Job: the main heel spring of a prosthetic foot, between sole plate and upper body. Target rate: about 100 N/mm, and it must be under some load at rest so that the ankle has no play.

Datum: the shin axis at the plate's flat top. The body's underside is 16.5 mm above, from 17 mm ahead to 27 mm behind. Further ahead it curves down, to 13.7 mm above at 26 mm ahead. It has a hollow 3 mm deep, 26 × 32 mm at its mouth and centred 3 mm ahead. The plate offers two 3.4 mm holes on the centreline, 11.8 mm ahead and 2.8 mm behind.

A webbing loop, 13 mm wide, runs upright from 13.2 to 24.3 mm behind the axis and sways 2 mm to each side. A separate column stands behind, from 28.7 mm. When the heel lands, the body sinks by about 8 mm at the rear edge. Millions of steps, sweat and damp. We build 6,000 feet a year, with one in each.

Polyurethane foam of 0.45 g/cm³, with a modulus of about 2 MPa, can be squeezed by half its height, as the rear edge is here. It is foamed in a shut mould, with a bottom core for the openings below and side cores for the window.

Above its foot, the block is 48 mm long and up to 36 mm wide. Four chambers, open below, bring the rate down: 2 MPa × 918 mm² / 18 mm = 102 N/mm, where the same block without them would give 146 N/mm. The top is moulded 1.5 mm too high, which puts about 150 N on it at rest, and its raised middle fills the body's hollow and centres it.

Two pegs, 2 mm long, locate it on the plate. A slot 17 mm wide, open to the rear, gives the webbing its 2 mm of sway. A bead runs along both sides of the foot's front part, a flat tab stands on each side behind it, and the flanks carry seven fine grooves and a cross window.

The model, in build123d:

```python
"""Heel module. Cellular polyurethane, about 100 N/mm.

x runs from toe to heel with 0 at the shin axis; the plate's flat top lies at z = 33.5.
"""

import math
from functools import cache
from build123d import *

MODULE_PRELOAD = 1.5
PLATE_TOP = [(-175, 15.7), (-160, 15.5), (-145, 15.5), (-130, 15.9), (-110, 17.2), (-96, 18.9), (-82, 21.6), (-70, 25), (-60, 28.1), (-46, 31.4), (-30, 33), (-12, 33.5)]
DECK_Z = PLATE_TOP[-1][1]
PIVOT = (-52.5, 0, 32.4)
BEARING_TILT = 6.5
BEARING_T = 6.6
LAP_GAP = 0.04
BODY_KINK_X, BODY_UNDER_Z, TAIL_UNDER_Z = -34, 50, 52.6
BODY_ARCH = [(-30.5, 43.3), (-26, 47.2), (-17, BODY_UNDER_Z)]
TAIL_STEP = (27, 32)
ROOF_X, ROOF_BASE, ROOF_RIDGE, ROOF_H, ROOF_R = -3, (26, 32), (15, 22), 3, 8  # hollow that centres the heel module
RIDGE_X = -0.5  # the hollow's front is a long, well-rounded ramp, since rollover stretches the underside there
MODULE_OUTLINE = [(-21.2, 0), (-21, 8), (-20, 14), (-16, 16.8), (-3, 17.8), (10, 17.2), (20, 15.8), (24.5, 14), (26.5, 8), (27, 0)]
BEAD_OUTLINE = [(-19.6, 0), (-19.6, 9), (-19.4, 16), (-16.5, 18.8), (-5, 19.8), (4, 19.6), (7.4, 18.4), (8, 12), (8, 0)]
BEAD_PROFILE = [(0, -0.7), (1.3, 0), (3.9, 0), (5.2, -0.8), (5.8, -2.6)]  # height, how far in
TAB_BASE, TAB_TOP, TAB_H = [(8.8, 19.3), (23.8, 17.2)], [(8.8, 16.9), (23.6, 13.8)], 4.6
RIB_Z, RIB_PITCH, RIB_COUNT, RIB_DEPTH = 39.6, 1.3, 7, 0.45
WINDOW_X, WINDOW_Z, WINDOW_L, WINDOW_H = 16.8, 42.2, 13.6, 6.2
CELL_SIZE, CELL_X, CELL_PITCH, CELL_H = (10.5, 10), -4.5, 14.5, 13  # four chambers let it give
KEY_D, KEY_L = 3.4, 2
BAND_X = 18
BAND_W = 13
BAND_T = 1.5
BAND_EYE_PLAY, BAND_PLAY, BAND_SWAY = 0.3, 0.8, 2  # round the pins, beside the band, and where it leans with tilt and twist
PIN_D = 6
SPOT_DEPTH = 1.1
ROOF_Z = BODY_UNDER_Z + ROOF_H
BAND_R = PIN_D / 2 + BAND_EYE_PLAY
BAND_ROOM_L, BAND_ROOM_X = 2 * BAND_R + 3 * BAND_T + 2 * BAND_PLAY, BAND_X + (BAND_T + LAP_GAP) / 2
BAND_ROOM = (BAND_ROOM_L, BAND_W + 2 * BAND_SWAY)


def tan(degrees):
    return math.tan(math.radians(degrees))


def both_sides(half):
    """A whole outline, counterclockwise from its rear end, from its half."""
    return [*half[::-1], *((x, -y) for x, y in half[1:-1])]


def ring(points, z, grow=0.0, flanks=0.0):
    """A closed outline at height z through counterclockwise points, moved outward by grow, and by flanks at the sides only."""
    flat = [Vector(x, y, z) for x, y in points]
    sides = [b - a for a, b in zip(flat, flat[1:] + flat[:1])]
    out = [(a.normalized() * b.length + b.normalized() * a.length).cross(Vector(0, 0, 1)).normalized() for a, b in zip(sides[-1:] + sides, sides)]
    along = [sum(s.length for s in sides[:k]) for k in range(len(sides) + 1)]
    moved = [p + n * (grow + flanks * n.Y ** 2) for p, n in zip(flat, out)]
    return Wire([Edge.make_spline(moved + moved[:1], tangents=[Vector(0, 0, 1).cross(out[0])] * 2, parameters=along, scale=False)])


def walled(points, *levels):
    """A solid on that outline, with straight walls between levels (z, grow, flanks)."""
    return Solid.make_loft([ring(points, *level) for level in levels], ruled=True)


def drafted(sketch, height, draft):
    """The faces of a level sketch, raised by height; they narrow upward by draft degrees."""
    solids = []
    for face in sketch.sketch.faces():
        prism = Solid.extrude(face, (0, 0, height))
        walls = [f for f in prism.faces() if abs(f.normal_at().Z) < 0.5]
        solids.append(prism.draft(walls, Plane(face.center()), draft))
    return solids


@cache
def under_body():
    """All that lies under the body: the seat of the bearing, the arch, the seat of the module and the step to the tail."""
    seat = lambda x: (x, PIVOT[2] + BEARING_T / 2 / math.cos(math.radians(BEARING_TILT)) + (x - PIVOT[0]) * tan(BEARING_TILT))
    tail = TAIL_UNDER_Z - SPOT_DEPTH
    with BuildPart() as under:
        with BuildSketch(Plane.XZ):
            with BuildLine():
                Spline(seat(BODY_KINK_X), *BODY_ARCH, tangents=[(1, 1.8), (1, 0)])
                Polyline(BODY_ARCH[-1], (TAIL_STEP[0], BODY_UNDER_Z), (TAIL_STEP[1], tail), (60, tail), (60, 0), (-85, 0), seat(-85), seat(BODY_KINK_X))
            make_face()
        extrude(amount=40, both=True)
        with BuildSketch(Plane((ROOF_X, 0, BODY_UNDER_Z))):
            RectangleRounded(*ROOF_BASE, 7)
        with BuildSketch(Plane((RIDGE_X, 0, ROOF_Z))):
            RectangleRounded(*ROOF_RIDGE, 4)
        loft()
        fillet(under.edges().filter_by_position(Axis.Z, ROOF_Z - 0.1, ROOF_Z + 0.1), ROOF_R)
    return under.part


def module_hollows():
    """Four chambers that are open below, and a slot for the rear band that is open to the rear"""
    with BuildPart() as hollows:
        with BuildSketch(Plane((CELL_X, 0, DECK_Z - 1))) as cells:
            with GridLocations(CELL_PITCH, CELL_PITCH, 2, 2):
                RectangleRounded(*CELL_SIZE, 2.5)
        add(drafted(cells, CELL_H + 1, 1))
        with BuildSketch(Plane((BAND_ROOM_X - BAND_ROOM_L / 2, 0, DECK_Z - 1))) as room:
            RectangleRounded(BAND_ROOM_L + 5, BAND_ROOM[1], 1.5, align=(Align.MIN, Align.CENTER))
        add(drafted(room, ROOF_Z - DECK_Z + 2, 1))
    return hollows.part


def module_keys():
    with BuildPart() as keys:
        with BuildSketch(Plane((CELL_X, 0, DECK_Z))):
            with GridLocations(CELL_PITCH, 0, 2, 1):
                Circle(KEY_D / 2)
        extrude(amount=-KEY_L, taper=3)
    return keys.part


ribs = [(RIB_Z + k * RIB_PITCH / 2, 0, -RIB_DEPTH * (k % 2)) for k in range(2 * RIB_COUNT + 1)]
with BuildPart() as module:
    add(walled(both_sides(MODULE_OUTLINE), (DECK_Z, 0), *ribs, (ROOF_Z + MODULE_PRELOAD + 1, 0)))
    add(Pos(0, 0, MODULE_PRELOAD) * under_body(), mode=Mode.INTERSECT)
    add(walled(both_sides(BEAD_OUTLINE), *((DECK_Z + h, grow) for h, grow in BEAD_PROFILE)))
    for corners, z in ((TAB_BASE, DECK_Z), (TAB_TOP, DECK_Z + TAB_H)):
        with BuildSketch(Plane.XY.offset(z)):
            Polygon(*corners[::-1], *((x, -y) for x, y in corners), align=None)
            fillet(vertices(), 0.8)
    loft()
    with BuildSketch(Plane.XZ):
        with Locations((WINDOW_X, WINDOW_Z)):
            RectangleRounded(WINDOW_L, WINDOW_H, 2.8)
    extrude(amount=25, both=True, mode=Mode.SUBTRACT)
    add(module_hollows(), mode=Mode.SUBTRACT)
    add(module_keys())

result = module.part
```
